This skin seals the palm of a prosthetic hand against splashes and dust. It lies between plastic inner shells and a hard outer cover, which leave 1.5 mm between them. Above the cover it is seen and touched.

Datum: centre of the wrist face, x toward the little finger, y toward the palm, z up.
- Wrist: it must grip an oval base, 38 x 34 mm, just above z = 4.
- Fingers: knuckles at x = -31, -11, 9 and 29, z = 110 to 114. Finger sleeves, 18.6 mm wide at the root, are bonded in there.
- Thumb: a bellows joins on the thumb side, between z = 15 and 79.
- A push switch on the circuit board, its top at y = -15.1, sits at x = -11.2, z = 32.5 and is worked through the skin.
- Three snaps in the cover must give inward: by 1.9 mm at z = 91 on the thumb side, and by 1 mm at z = 84 and 16 on the other.

150 a year, and it must be possible to roll it on and off.

Rolling on over a wide palm through a narrow wrist calls for a soft, stretchy skin, so it is silicone, moulded over a core. A two-part mould is enough for the outside, and the core strips out through the stretched openings.

The wall is 1.3 mm, which leaves 0.1 mm to the shells and to the cover. At the wrist the skin turns in to an oval hole 0.7 mm smaller than the base each way, and its own stretch seals it there.

Above the cover it swells into four knuckle mounds. The ledge over the knuckles is 2.2 mm thick, measured along z, with a 1.1 mm rounded edge, since it is exposed. Where it slopes down toward the palm, that leaves about 1.7 mm square to its surface, still more than the wall. Four mouths take the finger sleeves, and a window takes the bellows.

A solid pip, 4 mm thick, stands inward over the switch and ends 0.15 mm short of it, so a press gets through but the skin at rest doesn't. Behind each snap the skin is set in by the depth asked for, which gives the snap room to move.

CAD program (build123d, mm):

```python
"""Palm glove."""

import math
from bisect import bisect
from functools import cache
from itertools import accumulate
from build123d import *

FINGERS = ("index", "middle", "ring", "little")
KNUCKLE_Y, KNUCKLE_PITCH, FAN = 4, 20, 5
RING_X, RING_Z, RING_FAN = 9, 112.5, 3
INDEX_X, INDEX_Z = -31, 110.5
SWING_X, SWING_Y = -13, 14.7
THUMB_AZIMUTH = 42
PALM = [(0, -27.5, 28.5, -21.5, 19.5, -1.5, -1.5), (14, -30, 29, -21.5, 21, -2, -2), (35, -34.5, 32, -21, 21.5, -2, -2.5), (55, -38.5, 35.5, -20, 21.5, 0, -2.5),
        (70, -41.5, 38, -19.5, 22, 2, -2.5), (85, -43, 40, -18.5, 22, 4, -2.5), (100, -43, 41, -17.5, 21.5, 5, -2.5), (124, -42.5, 41, -17, 21, 5, -2.5)]
PALM_FULL = (2.6, 3.0, 2.3, 3.6)  # fullness of the four quarters, anticlockwise from the palm's little-finger side
COVER_Z = 4
COVER_WALL = 2
GLOVE_WALL = 1.3
SKIN_GAP = 0.1
GLOVE_IN = COVER_WALL + SKIN_GAP
WINDOW_EDGE = [(30, 88.5), (19, 86), (13, 84.3), (8, 82), (4.3, 77), (3.5, 69), (4, 57), (3.5, 42), (1, 31), (3, 24), (9, 19), (16, 14.5), (30, 7)]  # y, z
WINDOW_SIDE = [(-50, 87), (-38, 86.5), (-25, 86), (-12, 85.3), (-1.5, 82.3), (7.5, 76), (14.5, 66), (18, 50), (16, 35), (8, 21), (-3, 15), (-15, 13.5), (-30, 15), (-50, 21)]  # x, z
SNAPS = [(-1, 3, 91), (1, 2, 84), (1, -0.5, 16)]  # side, y, z
TONGUE_W = 8
SNAP_ROOM = (1.9, 1, 1)
BUTTON_Z = 32.5
SWITCH_X = -11.2
SWITCH_H = 1.6
PIP_D = 4
PIP_GAP = SWITCH_H + 0.15
MOUND = {"index": (11.4, 15.5), "middle": (12.5, 19), "ring": (12.5, 19), "little": (11.4, 18.5)}  # half width, depth to the back
MOUND_FRONT, MOUND_FROM, MOUND_TO = 14.6, 98, 114
LOW_MOUND = (93.5, 103, (22, 30), (1, 9))  # the little finger's swells lower on the palm side: from, to, and the x and y over which it sets in
WORM_MOUND = (18.5, 8, 17, 104)  # x, half width, depth to the back, z from which it fades: the valley over the fingers' gear case is shallow
LEDGE = [(-50, 112.5), (-31, 114.5), (-11, 117.5), (9, 116.5), (29, 114), (48, 110.5)]  # x, z over the knuckles
LEDGE_EDGE, LEDGE_WALL = 1.1, 2.2
LEDGE_FALL = [(-26, 3), (-16, 2.2), (-6, 1), (2, -0.6), (9, -4.6), (15, -9.8), (22, -16)]  # y from the knuckles, rise: it falls to the crease under the fingers
FINGER = {  # the second row is the crest of the middle joint
    "index": [(21, 28.5, 42, 7.4, 7, 7.4, 3), (27, 33, 53, 7.2, 7.9, 6.7, 3), (32.5, 36.5, 58, 7, 6.8, 6.6, 3), (40.5, 40.5, 64, 6.7, 6.8, 6.5, 3), (48.5, 44.5, 72, 6.4, 5.1, 6.3, 2.8), (60, 48, 78, 5.6, 4.4, 4.9, 2.5)],
    "middle": [(18, 30, 38, 8.1, 7.1, 7.6, 3), (25.5, 35, 53, 7.9, 8, 7.6, 3), (32, 38.5, 60, 7.4, 7.2, 7.2, 3), (42.5, 43, 68, 6.7, 7.2, 6.6, 3), (50.5, 45.5, 76, 6.2, 4.8, 5.9, 2.8), (59.5, 47.5, 80, 5.7, 4.1, 4.6, 2.5)],
    "ring": [(16.5, 31, 36, 8, 7.1, 7.8, 3), (21.5, 36, 52, 8.3, 8.2, 7.7, 3), (27.5, 39.5, 60, 7.5, 7.2, 7, 3), (35.5, 43, 68, 6.5, 7.3, 6.2, 3), (44.5, 46, 76, 6.1, 4.6, 5.6, 2.8), (52, 48.5, 78, 5.3, 3.9, 4.6, 2.5)],
    "little": [(16.5, 25.5, 44, 7.1, 7.1, 6.6, 3), (21.5, 28.5, 54, 6.8, 6.3, 6.4, 3), (28.5, 31.5, 62, 6.4, 5.4, 6, 3), (35, 34.5, 66, 5.7, 4.5, 5.2, 2.8), (39.5, 37, 70, 4.8, 3.9, 4.3, 2.5)],
}
FINGER_FULL = 2.5
CUFF_L = 5
CUFF_GAP = 0.4
BARREL = [(0, -2.6, 23, 9.3, 13.2, 13.4, 2.5), (0, 3, 8, 9.3, 12.3, 12.3, 2.5)]  # the sleeve's root, inside the knuckle
FOLDS = [(0.8, 6, 13, 9.2, 10.4, 11, 2.4), (2.3, 9.4, 19, 9.1, 7.6, 10, 2.2), (2.9, 10.9, 22, 9.1, 10.8, 9.8, 2.6), (4.2, 13.2, 26, 9.1, 10.2, 9.5, 2.6),  # they fade out at the sides
         (5, 14.5, 28, 9, 6.4, 9.1, 2.2), (5.6, 15.5, 29, 8.9, 6.2, 9, 2.2), (6.3, 16.8, 30, 8.9, 8.1, 8.9, 3)]
GUARD_SWELL = (0.3, 1.1, 0.8)  # the first three rows stand so much further toward the palm over a knuckle guard
FOLD_SIZE = {"index": (1.35, 1, 1.04, 1.7), "middle": (1, 1, 1, 0), "ring": (1, 0.96, 0.97, 0.3), "little": (0.85, 0.8, 0.95, 0.9)}  # in y, in z, across; shift to the palm
THUMB = [(32, 54, 78, 18, 21.6, 21.6), (38.5, 63, 54, 16, 17.3, 17.2), (45, 76, 36, 13.7, 13.7, 13.8), (51.5, 90, 26, 11.4, 11, 10.7), (59.5, 104.5, 27, 11.4, 11, 10.6), (63.5, 112, 31, 10.5, 10.3, 9.4)]
THUMB_FULL = 2.1
BELLOWS_WALL = 1.6
GLOVE_STRETCH = 0.35
BELLOWS = [(-7, 49, 90, 25.5, 31, 31, 3.8, 27), (1, 48.5, 90, 25.5, 31, 32, 3.7, 25), (7.5, 47.5, 91, 24, 30.5, 32, 2.4, 19), (10.5, 47, 92, 23.5, 30, 31.5, 2.2, 15), (13, 48, 91, 21, 27.5, 26.5, 2.1, 13),
           (15.5, 48, 91, 22.5, 28.5, 28.3, 2.1, 10), (19, 48.5, 89, 22, 28, 26.5, 2.1, 7), (21, 50.5, 87, 19, 24.5, 24, 2.1, 5), (23.5, 51, 85, 20.5, 25.5, 25.5, 2.1, 3),
           (27, 52, 82, 20, 24.3, 24, 2.1, 1), (29, 53.3, 80, 17.3, 21, 20.6, 2.1, 0), (*THUMB[0], THUMB_FULL, 0)]
WORM_MODULE = 0.6
WORM_D = 7
WHEEL_TEETH = {"thumb": 32, "index": 32, "fingers": 24}  # of the hand's worm drives: the fingers' one sets where the plate lies that carries the switch's board
WORM_ANGLE = math.degrees(math.asin(WORM_MODULE / WORM_D))
WORM_LEAD = math.pi * WORM_MODULE / math.cos(math.radians(WORM_ANGLE))
WORM_OFFSET = {drive: (WORM_D + teeth * WORM_LEAD / math.pi) / 2 for drive, teeth in WHEEL_TEETH.items()}
CASE_HALF = 6.2
CASE_FACE = {drive: CASE_HALF - offset for drive, offset in WORM_OFFSET.items()}  # Y of the face that lies on the plate, from the wheel's axis
PLATE_BACK = KNUCKLE_Y + CASE_FACE["fingers"]
BASE_W = 38
BASE_D = 34
BOARD_T, BOARD_SPACER = 1, 12


def sin(degrees):
    return math.sin(math.radians(degrees))


def cos(degrees):
    return math.cos(math.radians(degrees))


def polar(r, degrees, centre=(0, 0)):
    return centre[0] + r * cos(degrees), centre[1] + r * sin(degrees)


def knuckle(finger):
    """X along the knuckle's axis, Z up the fanned finger."""
    k = FINGERS.index(finger) - 2
    x, z = (INDEX_X, INDEX_Z) if finger == "index" else polar(k * KNUCKLE_PITCH, -RING_FAN, (RING_X, RING_Z))
    return Pos(x, KNUCKLE_Y, z) * Rot(0, RING_FAN + k * FAN, 0)


SWING = Pos(SWING_X, SWING_Y, 0) * Rot(0, 0, THUMB_AZIMUTH)  # Y points out along the thumb


def between(rows, t):
    """The row at t (its first entry), on curves through the given rows that never overshoot them."""
    steps = [b[0] - a[0] for a, b in zip(rows, rows[1:])]
    rates = [[(v - u) / h for u, v in zip(a, b)] for a, b, h in zip(rows, rows[1:], steps)]
    slopes = [rates[0], *([2 * p * q / (p + q) if p * q > 0 else 0 for p, q in zip(a, b)] for a, b in zip(rates, rates[1:])), rates[-1]]
    k = min(max(bisect([r[0] for r in rows], t) - 1, 0), len(steps) - 1)
    s, h = (t - rows[k][0]) / steps[k], steps[k]
    return [(1 + 2 * s) * (1 - s) ** 2 * a + s * (1 - s) ** 2 * h * p + s * s * (3 - 2 * s) * b + s * s * (s - 1) * h * q for a, b, p, q in zip(rows[k], rows[k + 1], slopes[k], slopes[k + 1])]


def oval(x0, x1, y0, y1, full, count, mids=(0, 0)):
    """Points at even steps round a full oval, anticlockwise from its +Y side. mids: the Y at which it reaches x0 and x1."""
    points, centre = [], (x0 + x1) / 2
    for quarter in (1, 2, 3, 0):
        mid, power = mids[quarter in (0, 3)], 2 / (full[quarter] if isinstance(full, tuple) else full)
        turns = [90 * quarter + k / 2 for k in range(181)]
        fine = [(centre + (x1 - centre) * math.copysign(abs(round(cos(t), 12)) ** power, cos(t)), mid + ((y1 if quarter < 2 else y0) - mid) * abs(round(sin(t), 12)) ** power) for t in turns]
        run = [0, *accumulate(math.dist(a, b) for a, b in zip(fine, fine[1:]))]
        for k in range(count // 4):
            s = run[-1] * k / (count // 4)
            i = bisect(run, s) - 1
            points.append(tuple(a + (b - a) * (s - run[i]) / (run[i + 1] - run[i]) for a, b in zip(fine[i], fine[i + 1])))
    return points


def ring(points):
    """A smooth closed outline through points, in four arcs."""
    p, n = [Vector(v) for v in points[1:] + points[:1]], len(points)
    heading = lambda i: ((p[(i + 1) % n] - p[i - 1]) * 8 - p[(i + 2) % n] + p[i - 2]) / 12
    return Wire([Edge.make_spline((p + p)[i:i + n // 4 + 1], [heading(i), heading((i + n // 4) % n)], parameters=list(range(n // 4 + 1)), scale=False) for i in range(0, n, n // 4)])


def lofted(sections):
    return Solid.make_loft([ring(s) for s in sections])


def ahead(row, by, size=1.0):
    """A limb's row, moved along its own normal and scaled."""
    return (row[0] + by * sin(row[2]), row[1] + by * cos(row[2]), row[2], *(v * size for v in row[3:6]), *row[6:])


def limb(rows, wall=0.0, dome=0.0, full=FINGER_FULL, count=14, past=(0, 0), own=(2, 3)):
    """A finger, thumb or bellows through its rows, or the room inside its wall. dome closes the far end; past runs an open end on; own: the quarters that take a row's fullness."""
    run = [0, *accumulate(math.hypot(math.dist(a[:2], b[:2]), 0.6 * max(abs(v - u) for u, v in zip(a[3:6], b[3:6]))) for a, b in zip(rows, rows[1:]))]
    table = [(s, *r) for s, r in zip(run, rows)]
    laid = [between(table, run[-1] * k / (count - 1))[1:] for k in range(count)]
    laid = [(*r[:3], *(v - wall for v in r[3:6]), *r[6:]) for r in laid]
    laid = [ahead(laid[0], -past[0])] * bool(past[0]) + laid + [ahead(laid[-1], past[1])] * bool(past[1])
    if dome:
        laid += [ahead(laid[-1], (dome - wall) * sin(t), cos(t) ** 0.85) for t in (18, 36, 52, 66, 77, 86)]
    sections = []
    for y, z, slope, half, back, front, *more in laid:
        fuller, yaw = *more, *(full, 0)[len(more):]
        quarters = tuple(fuller if quarter in own else full for quarter in range(4))
        sections.append([(u * cos(yaw), y + v * cos(slope) - u * sin(yaw), z - v * sin(slope)) for u, v in oval(-half, half, -back, front, quarters, 16)])
    return lofted(sections)


def palm_section(z, inset, count=40):
    _, x0, x1, y0, y1, *mids = between(PALM, z)
    return oval(x0 + inset, x1 - inset, y0 + inset, y1 - inset, PALM_FULL, count, mids)


def prism(plane, curve, corners, reach=60, along=None):
    """A curve, closed by straight lines through the corners, and drawn out to both sides of its plane."""
    ends = [curve[-1], *corners, curve[0]]
    outline = Wire([Edge.make_spline([Vector(p) for p in curve]), *(Edge.make_line(a, b) for a, b in zip(ends, ends[1:]))])
    along = Vector(along or plane.z_dir) * reach
    return Solid.extrude(Pos(-along) * (plane * Face(outline)), along * 2)


def above(lines, top=135):
    """All that lies over a surface through lines that run across the hand."""
    outlines = []
    for line in lines:
        corners = [line[-1], (*line[-1][:2], top), (*line[0][:2], top), line[0]]
        outlines.append(Wire([Edge.make_spline([Vector(p) for p in line], parameters=[p[0] for p in line]), *(Edge.make_line(a, b) for a, b in zip(corners, corners[1:]))]))
    return Solid.make_loft(outlines)


def slab(x0, x1, y0, y1, z0, z1):
    return Solid.make_box(x1 - x0, y1 - y0, z1 - z0, Plane((x0, y0, z0)))


def rod(at, along, d, length):
    return Solid.make_cylinder(d / 2, length, Plane(at, z_dir=along))


@cache
def thumb_window():
    return prism(Plane.YZ, WINDOW_EDGE, []) & prism(Plane.XZ, WINDOW_SIDE, [])


def on_side(side, y, z, inset):
    """On the palm's side, so far inside the cover's outside: X toward the palm, Z outward."""
    at = lambda y, z: Vector(*min((p for p in palm_section(z, inset, 720) if p[0] * side > 0), key=lambda p: abs(p[1] - y)), z)
    forward, up = at(y + 2, z) - at(y - 2, z), at(y, z + 3) - at(y, z - 3)
    return Plane(at(y, z), x_dir=forward, z_dir=forward.cross(up) * side).location


def snap_rooms(grow, reach=14, through=0):
    """What the glove leaves free behind the snaps; grown by a wall."""
    half = TONGUE_W / 2 + 1 + grow
    return [on_side(side, y + 1.5, z, GLOVE_IN) * slab(-reach, reach, -half, half, -deep - grow - through, 4) for (side, y, z), deep in zip(SNAPS, SNAP_ROOM)]


def eased(value, start, end):
    share = min(max((value - start) / (end - start), 0), 1)
    return share * share * (3 - 2 * share)


def glove_section(z, inset):
    """The palm's section, which swells into four knuckle mounds above the cover."""
    mounds, points, (low_from, low_to, in_x, in_y) = [], [], LOW_MOUND
    for finger, (half, back) in MOUND.items():
        at = knuckle(finger).position
        mounds.append((at.X, half - inset, back - inset - (back - 14) * (max(z - at.Z + 4, 0) / 11) ** 2))
    cx, half, back, fades = WORM_MOUND
    over_worm = [(cx, half, max(back - inset - (max(z - fades, 0) / 3.6) ** 2, 1))]
    for x, y in palm_section(z, GLOVE_IN + inset, 72):
        x0, low, high, lower = min(max(x, mounds[0][0]), mounds[-1][0]), 0.2, 1.6, eased(x, *in_x) * eased(y, *in_y)
        share = eased(z, MOUND_FROM + lower * (low_from - MOUND_FROM), MOUND_TO + lower * (low_to - MOUND_TO))
        for _ in range(20 * bool(share)):
            t = (low + high) / 2
            u, v = x0 + (x - x0) * t, (y - KNUCKLE_Y) * t
            full = 2.1 if v < 0 else 2.5
            inside = sum((abs((u - cx) / half) ** full + abs(v / (back if v < 0 else MOUND_FRONT - inset)) ** full + 1e-9) ** -6 for cx, half, back in mounds + over_worm * (v < 0)) > 1
            low, high = (t, high) if inside else (low, t)
        t = 1 + (low - 1) * share
        points.append((x0 + (x - x0) * t, KNUCKLE_Y + (y - KNUCKLE_Y) * t, z))
    return points


def over_ledge(drop):
    return above([[(x, KNUCKLE_Y + y, z + rise - drop) for x, z in LEDGE] for y, rise in LEDGE_FALL])


def glove_loft(inset):
    heights = [COVER_Z + 0.4 + inset, 15, 27, 39, 51, 63, 74, 84, 92, 98, 103, 107, 111, 115, 118.5, 122]
    return lofted([glove_section(z, inset) for z in heights])


def sleeve_rows(finger):
    in_y, in_z, across, shift = FOLD_SIZE[finger]
    folds = [(y * in_y + shift, BARREL[-1][1] + (z - BARREL[-1][1]) * in_z, slope, half * min(across, 1), back * across, *rest) for y, z, slope, half, back, *rest in FOLDS]
    root = [(*row[:5], row[5] + swell * (finger != "index"), row[6]) for row, swell in zip([*BARREL, *folds], GUARD_SWELL)]
    return [*root, *folds[1:], ahead(FINGER[finger][0], -CUFF_L, 1.02), ahead(FINGER[finger][0], -CUFF_GAP)]


@cache
def bellows_body(wall):
    return SWING * limb(BELLOWS, wall, full=THUMB_FULL, count=36, past=(0, 0.6 * bool(wall)), own=(3,))


@cache
def palm_glove_form():
    """The outside of the palm glove, and the core that it is moulded over."""
    mouths = [knuckle(f) * limb([*sleeve_rows(f)[:2], ahead(sleeve_rows(f)[1], 6, 0.9)], -0.05, count=9, past=(2.5, 0)) for f in FINGERS]
    pip = rod((SWITCH_X, -25, BUTTON_Z), (0, 1, 0), PIP_D, 25 + PLATE_BACK - BOARD_SPACER - BOARD_T - PIP_GAP)  # presses the switch
    wrist = Solid.extrude(Face(Wire([Edge.make_ellipse(BASE_W / 2 - GLOVE_STRETCH, BASE_D / 2 - GLOVE_STRETCH)])), (0, 0, COVER_Z + 4))
    room = glove_loft(GLOVE_WALL).cut(over_ledge(LEDGE_WALL)).cut(pip, *snap_rooms(GLOVE_WALL)).fuse(wrist)
    for mouth in mouths:
        room = room.fuse(mouth)
    with BuildPart() as outside:
        add(glove_loft(0))
        add(over_ledge(0), mode=Mode.SUBTRACT)
        fillet([e for e in outside.edges() if e.bounding_box().min.Z > MOUND_FROM], LEDGE_EDGE)
        add(snap_rooms(0), mode=Mode.SUBTRACT)
    return outside.part, room, bellows_body(BELLOWS_WALL) & thumb_window()


outside, room, window = palm_glove_form()
with BuildPart() as glove:
    add(outside)
    add(room, mode=Mode.SUBTRACT)
    add(window, mode=Mode.SUBTRACT)

result = glove.part
```
